- Upper cover of a palm-sized indoor quadcopter; 200,000 a year. Heights are from the ground, plan from the aircraft's centre, arms on the diagonals.
- Board top at 10 mm: 20.5 mm waist, R15 hollows, R4.85 pods.
- Motors at ±15.9/±15.9 mm: 6 mm diameter, fronts at 12.9 mm, to be held down. Propeller hubs, 2.6 mm, start at 13.8 mm; blades sweep above 15.7 mm.
- Aerial: ring of 7.05 mm outer radius, top at 13.15 mm.
- Screws: 1 mm, from below, 12.8 mm out, tips at 12 mm.
- Lower shell's loops: inner face 5 mm from each motor axis, opening 56° wide, crossbar underside at 11.1 mm.
- Arm lenses: heads 13.9 to 17.7 mm out, 2.4 mm wide.
- Rear switch: 6.7 mm wide, 1.4 mm high, from 6.6 to 9.2 mm behind the centre, with a lever out to 10.8 mm, worked by fingernail.
- Removable guard: 7.15 mm rings, 12.1 to 14.1 mm high; barbs 0.8 mm wide, reaching in to 3.2 mm radius, tops at 13 mm, either side across the arm; outer ledge at 13.1 mm. About 2 N sideways each.

Screw threads and four motor seats call for a stiff plastic, so the canopy is moulded in ABS with a general wall of 1 mm.

A 7.2 mm cap closes over each motor. Its seat is 6.1 mm wide with 0.15 mm of headroom, and its 3.6 mm eye leaves 0.5 mm round the propeller's hub. The guard's ring springs onto the outside: its barbs enter 1 mm slots and its ledge goes under a lip at 13.2 mm. The lip is moulded through a slot in the shoulder beneath it, which avoids a slide.

The dome rises to 15 mm, just enough to clear the aerial, and stays below the blades. Tabs at the tips reach 5.5 mm from the motor axes, 0.5 mm past the loops' inner faces, with ramped undersides that lead the loops over them. Bosses of 2.7 mm with 0.8 mm pilots give the screws 2 mm of thread. The lens window stops 0.6 mm short of the pilot. Three vents open the dome.

The model, in CadQuery:

```python
"""Canopy."""

import math
import cadquery as cq

MOTOR_XY = 15.9
ARM = MOTOR_XY * math.sqrt(2)
ARM_ANGLES = {"rear left": 45, "rear right": 135, "front right": 225, "front left": 315}
POD_R = 4.85
WAIST = 10.25  # half the width between two arms
HOLLOW_R = 15
BLEND_R = 1.5
BOARD_Z, BOARD_T = 9, 1
RIM_Z = BOARD_Z + BOARD_T
SCREW_U = 12.8
TAB_R, TAB_ARC, TAB_T, TAB_RAMP = 5.5, 40, 0.9, 0.35
LEAD_IN = 0.3
CANOPY_WALL = 1  # so that ABS fills it
DOME_Z, DOME_R = 15, 36
DOME_EDGE_Z, DOME_TAPER = 13.5, 0.04  # the dome's plan at that height, and how much it spreads for each mm below
DOME_PLAN = [(11.6, 0.75), (9.1, 1.55), (8.85, 3.1), (9.35, 4.85)]  # half a tongue and its flank, u and v
SPINE_Z, SHOULDER_Z, SHOULDER_U, SHOULDER_ROUND = 13.45, 12.1, 18.7, 0.5
SCOOP_Z, SCOOP_SLOPE, SCOOP_END = 11, 0.85, 138
CAP_D, CAP_Z, CAP_EYE, CAP_ROUND = 7.2, 14.1, 3.6, 0.4
CAP_SLOT_W, CAP_SLOT_Z = 1, 13.1
LIP_R, LIP_Z, LIP_ARC = 3.9, 13.2, 44  # on the outer side of each cap; the guard's collar latches under it
ARC_SLOT_R, ARC_SLOT_ARC = 3.9, 48  # in the shoulder, under the lip
VENT_PLAN = [(8.2, 0), (8.7, 1.45), (11, 1.55)]
VENT_Z = 12.2
WINDOW_PLAN = [(13.8, 0), (14.15, 1.3), (17.8, 1.05), (17.5, 0)]
BOSS_D, PILOT_D, PILOT_DEPTH = 2.7, 0.8, 2.35
MOTOR_D = 6
MOTOR_Z = 12.9
MOTOR_SEAT_D = 6.1
MOTOR_HEADROOM = 0.15
SWITCH_L = 6.7
SWITCH_H = 1.4


def turned(angle):
    return cq.Location((0, 0, 0), (0, 0, 1), angle)


def on_arms(u=0, z=0):
    """A place on each arm, with x pointing outward."""
    return [turned(angle) * cq.Location((u, 0, z)) for angle in ARM_ANGLES.values()]


def placed(part, places):
    """A copy of the part at each place."""
    return cq.Workplane().newObject([part.val().moved(place) for place in places])


def both_sides(half):
    """An outline from its half on the +v side."""
    return half + [(u, -v) for u, v in reversed(half) if v]


def plan(z, hollow_in=0, pod_in=0):
    """The X that board and shells share: four pods joined by four hollows, each drawn in by so much."""
    hollow_r, pod_r, blend_r = HOLLOW_R + hollow_in, POD_R - pod_in, BLEND_R + pod_in
    hollow = cq.Vector(WAIST + HOLLOW_R, 0, 0)
    pod = cq.Vector(MOTOR_XY, MOTOR_XY, 0)

    # The blend's centre, inside the hollow's circle and outside the pod's.
    a, b = hollow_r - blend_r, pod_r + blend_r
    across = pod - hollow
    d = across.Length
    angle = math.atan2(across.y, across.x) + math.acos((a**2 + d**2 - b**2) / (2 * a * d))
    blend = hollow + cq.Vector(a * math.cos(angle), a * math.sin(angle), 0)

    neck = hollow + (blend - hollow) * (hollow_r / a)
    cheek = pod + (blend - pod) * (pod_r / b)
    middle = blend + ((neck - blend) + (cheek - blend)).normalized() * blend_r
    tip = MOTOR_XY + pod_r / math.sqrt(2)

    # A quarter of the outline: the middle and the end of each arc.
    arcs = [
        ((WAIST - hollow_in, 0), (neck.x, neck.y)),
        ((middle.x, middle.y), (cheek.x, cheek.y)),
        ((tip, tip), (cheek.y, cheek.x)),
        ((middle.y, middle.x), (neck.y, neck.x)),
    ]
    outline = cq.Workplane("XY", origin=(0, 0, z)).moveTo(neck.x, -neck.y)
    for _ in range(4):
        for via, end in arcs:
            outline = outline.threePointArc(via, end)
        arcs = [((-p[1], p[0]), (-q[1], q[0])) for p, q in arcs]
    return outline.close().val()


def sector(profile, arc):
    """A profile (radius, height) swept through an arc that lies evenly about +x."""
    return (
        cq.Workplane("XZ")
        .polyline(profile)
        .close()
        .revolve(arc, (0, 0, 0), (0, 1, 0))
        .rotate((0, 0, 0), (0, 0, 1), -arc / 2)
    )


def band(r0, r1, z0, z1, arc):
    return sector([(r0, z0), (r1, z0), (r1, z1), (r0, z1)], arc)


def spine_z(u):
    """The height of an arm's back, a shallow arc from the middle to the pod."""
    return SPINE_Z - (SPINE_Z - SHOULDER_Z) * (u / SHOULDER_U) ** 2


def under_spine(drop):
    """All that lies below the arms' backs and the pods' shoulders."""
    start, middle, end = [(u, spine_z(u) - drop) for u in (4, 12, SHOULDER_U)]
    return (
        cq.Workplane("XZ")
        .moveTo(*start)
        .threePointArc(middle, end)
        .lineTo(32, SHOULDER_Z - drop)
        .lineTo(32, 0)
        .lineTo(4, 0)
        .close()
        .revolve(360, (0, 0, 0), (0, 1, 0))
    )


def ruled_loft(wires):
    return cq.Workplane(obj=cq.Solid.makeLoft(wires, True))


def canopy_form(inset=0):
    """The canopy as a solid, without its caps; with an inset, the room under it."""
    z0, z1 = RIM_Z - 0.2, DOME_Z + 0.5

    slant = inset * math.hypot(1, SCOOP_SLOPE)
    reach = [(z, (z - SCOOP_Z) * SCOOP_SLOPE + slant) for z in (z0, SPINE_Z - inset)]
    pod = band(0, POD_R + 0.6, z0, SPINE_Z, 2 * (SCOOP_END - 14 * inset))
    arms = (
        ruled_loft([plan(z, a + 0.1, a) for z, a in reach])
        .union(placed(pod, on_arms(ARM)))
        .intersect(under_spine(inset))
    )

    half = [(u - inset * 1.05, max(v - inset * (v < 2), min(v, 0.5))) for u, v in DOME_PLAN]  # the room reaches into the tongues
    corners = [
        (place * cq.Location((u, v, 0))).toTuple()[0]
        for place in on_arms()
        for u, v in sorted(both_sides(half), key=lambda p: p[1])
    ]
    outlines = []
    for z in (z0, z1):
        spread = 1 + DOME_TAPER * (DOME_EDGE_Z - z)
        outlines.append(cq.Wire.makePolygon([cq.Vector(p[0] * spread, p[1] * spread, z) for p in corners], close=True))
    ball = cq.Workplane("XZ", origin=(0, 0, DOME_Z - DOME_R)).sphere(DOME_R - inset)
    dome = ruled_loft(outlines).intersect(ball)

    bounds = ruled_loft([plan(RIM_Z, inset, inset), plan(z1, inset + 0.65, inset + 0.15)])
    return arms.union(dome).intersect(bounds)


def canopy_top_cuts():
    """What opens upward: three vents in the dome and a window on each arm."""
    vent = cq.Workplane("XY", origin=(0, 0, VENT_Z)).polyline(both_sides(VENT_PLAN)).close().extrude(4)
    window = cq.Workplane("XY", origin=(0, 0, RIM_Z)).polyline(both_sides(WINDOW_PLAN)).close().extrude(4)
    vents = placed(vent, [turned(angle) for angle in (180, 270, 360)])
    return vents.add(placed(window, on_arms()))


def canopy_low_cuts():
    """What opens downward: the motors' seats, the slots in the caps and the switch's notch."""
    r, under, roof = MOTOR_SEAT_D / 2, SHOULDER_Z - CANOPY_WALL, MOTOR_Z + MOTOR_HEADROOM
    inner, wall = MOTOR_D / 2 - 0.5, CAP_D / 2 - 0.05
    slot = cq.Workplane("XY", origin=(0, 0, RIM_Z)).rect(CAP_SLOT_W, CAP_D + 0.3).extrude(CAP_SLOT_Z - RIM_Z)
    arc_slot = sector(
        [(inner, RIM_Z), (ARC_SLOT_R, RIM_Z), (ARC_SLOT_R, LIP_Z), (wall, LIP_Z), (wall, SHOULDER_Z + 0.1), (inner, SHOULDER_Z + 0.1)],
        ARC_SLOT_ARC,
    )
    seat = (
        cq.Workplane("XZ")
        .polyline([(0, RIM_Z), (r + LEAD_IN, RIM_Z), (r + LEAD_IN, under), (r, under + LEAD_IN), (r, roof), (0, roof)])
        .close()
        .revolve(360, (0, 0, 0), (0, 1, 0))
        .union(slot)
        .union(arc_slot)
    )
    # clears the switch, with room for a fingernail at both ends of its travel
    notch = cq.Workplane("XY", origin=(0, WAIST, RIM_Z)).box(SWITCH_L + 0.4, 3.4, 2 * (SWITCH_H + 0.2))
    return placed(seat, on_arms(ARM)).add(notch)


def make_canopy():
    cap = (
        cq.Workplane("XY", origin=(0, 0, SHOULDER_Z - 0.4))
        .circle(CAP_D / 2 + 0.03)
        .extrude(CAP_Z - SHOULDER_Z + 0.4, taper=1)
        .faces(">Z")
        .edges()
        .fillet(CAP_ROUND)
        .faces(">Z")
        .workplane()
        .hole(CAP_EYE)
    )

    r, z = POD_R - SHOULDER_ROUND, SHOULDER_Z - SHOULDER_ROUND + 0.02
    bulge = SHOULDER_ROUND * math.sqrt(0.5)
    rounding = (
        cq.Workplane("XZ")
        .moveTo(r + SHOULDER_ROUND, z)
        .lineTo(r + 1, z)
        .lineTo(r + 1, z + 1)
        .lineTo(r, z + 1)
        .lineTo(r, z + SHOULDER_ROUND)
        .threePointArc((r + bulge, z + bulge), (r + SHOULDER_ROUND, z))
        .close()
        .revolve(2 * (SCOOP_END + 3), (0, 0, 0), (0, 1, 0))
        .rotate((0, 0, 0), (0, 0, 1), -SCOOP_END - 3)
    )

    lip = sector(
        [(CAP_D / 2 - CAP_ROUND, LIP_Z), (LIP_R, LIP_Z), (LIP_R, LIP_Z + 0.2), (CAP_D / 2 - CAP_ROUND / 2, CAP_Z - 0.1), (CAP_D / 2 - CAP_ROUND, CAP_Z - 0.1)],
        LIP_ARC,
    )
    # The tab's underside is ramped, to lead it past the strap.
    tab = sector(
        [(POD_R - 0.4, RIM_Z), (TAB_R - TAB_RAMP, RIM_Z), (TAB_R, RIM_Z + TAB_RAMP), (TAB_R, RIM_Z + TAB_T), (POD_R - 0.4, RIM_Z + TAB_T)],
        TAB_ARC,
    )

    # screw bosses
    boss = cq.Workplane("XY").circle(BOSS_D / 2).extrude(PILOT_DEPTH)
    pilot = cq.Workplane("XY").circle(PILOT_D / 2).extrude(PILOT_DEPTH, both=True)

    return (
        canopy_form()
        .cut(placed(rounding, on_arms(ARM)))
        .union(placed(cap, on_arms(ARM)))
        .union(placed(lip, on_arms(ARM)))
        .union(placed(tab, on_arms(ARM)))
        .cut(canopy_form(CANOPY_WALL))
        .union(placed(boss, on_arms(SCREW_U, RIM_Z)))
        .cut(placed(pilot, on_arms(SCREW_U, RIM_Z)))
        .cut(canopy_low_cuts())
        .cut(canopy_top_cuts())
    )


result = make_canopy()
```
